A small air cylinder needs a soft stop at each end of its stroke, the same part in both places: 1,000 a year.

It lies on a flat metal face, our datum, and is held by a neck 5 mm across and 1.3 mm high that rises from that face. In one place the neck ends in a 6 mm head, 2 mm above the datum; in the other a 5.95 mm rod carries on right through. The bore is 12 mm, widened at both ends of the stroke to 12.6 mm around most of the stop's height. A flat metal face meets it exactly 4 mm above the datum.

Each stroke brings 0.07 J. Now and then it is 0.49 J, and it must then give less than 2 mm. Air at up to 10 bar arrives from the side and has to get at the whole striking face to start the next stroke. There is grease about.

Polyurethane at 95 Shore A takes repeated blows and grease, and at a thousand a year a small injection mould suits it.

The ring is 4 mm thick and 10.6 mm across, which leaves 0.7 mm all round in the 12 mm bore, and 1 mm where the bore is widened, for it to bulge into. I estimate that it gives about 0.6 mm on a normal stroke and 1.3 mm at 0.49 J, to be tested.

Its foot has a lip 1.2 mm thick with a 5 mm hole, which stretches over the 6 mm head or rod and snaps into the neck; a 0.4 mm chamfer leads it on. Above the lip the hole widens to 6.4 mm, clear of rod and head.

Four radial grooves, 1 mm wide and 0.5 mm deep, cross the struck face. Without them the face would seal against the ring and the air would start on a smaller area. The walls have 1° of draft from the foot, where the mould parts.

The part in CadQuery (millimetres):

```python
"""Bumper."""

import cadquery as cq
from math import radians, tan

LEAD_IN = 0.4
BUMPER_D, BUMPER_BORE, BUMPER_T, BUMPER_LIP, BUMPER_DRAFT = 10.6, 6.4, 4, 1.2, 1
AIR_GROOVES, AIR_GROOVE_W, AIR_GROOVE_H = 4, 1, 0.5  # let the air onto the whole piston while it lies on its stop
NECK_D = 5


def bumper_form():
    """The bumper without the hole through its lip: its foot at z = 0, air grooves across the face that is struck."""
    draft = tan(radians(BUMPER_DRAFT))
    depth = BUMPER_T - BUMPER_LIP
    return (
        cq.Workplane("XZ")
        .polyline([
            (0, 0),
            (BUMPER_D / 2, 0),
            (BUMPER_D / 2 - BUMPER_T * draft, BUMPER_T),
            (BUMPER_BORE / 2 + depth * draft, BUMPER_T),
            (BUMPER_BORE / 2, BUMPER_LIP),
            (0, BUMPER_LIP),
        ])
        .close()
        .revolve(360, (0, 0), (0, 1))
        .copyWorkplane(cq.Workplane("XY", origin=(0, 0, BUMPER_T)))
        .polarArray(BUMPER_D / 2, 0, 360, AIR_GROOVES)
        .rect(BUMPER_D / 2, AIR_GROOVE_W)
        .cutBlind(-AIR_GROOVE_H)
    )


bumper = (
    bumper_form()
    .copyWorkplane(cq.Workplane("XY", origin=(0, 0, BUMPER_T)))
    .hole(NECK_D)
    .faces("<Z")
    .edges(cq.selectors.RadiusNthSelector(0))
    .chamfer(LEAD_IN)
)

result = bumper
```
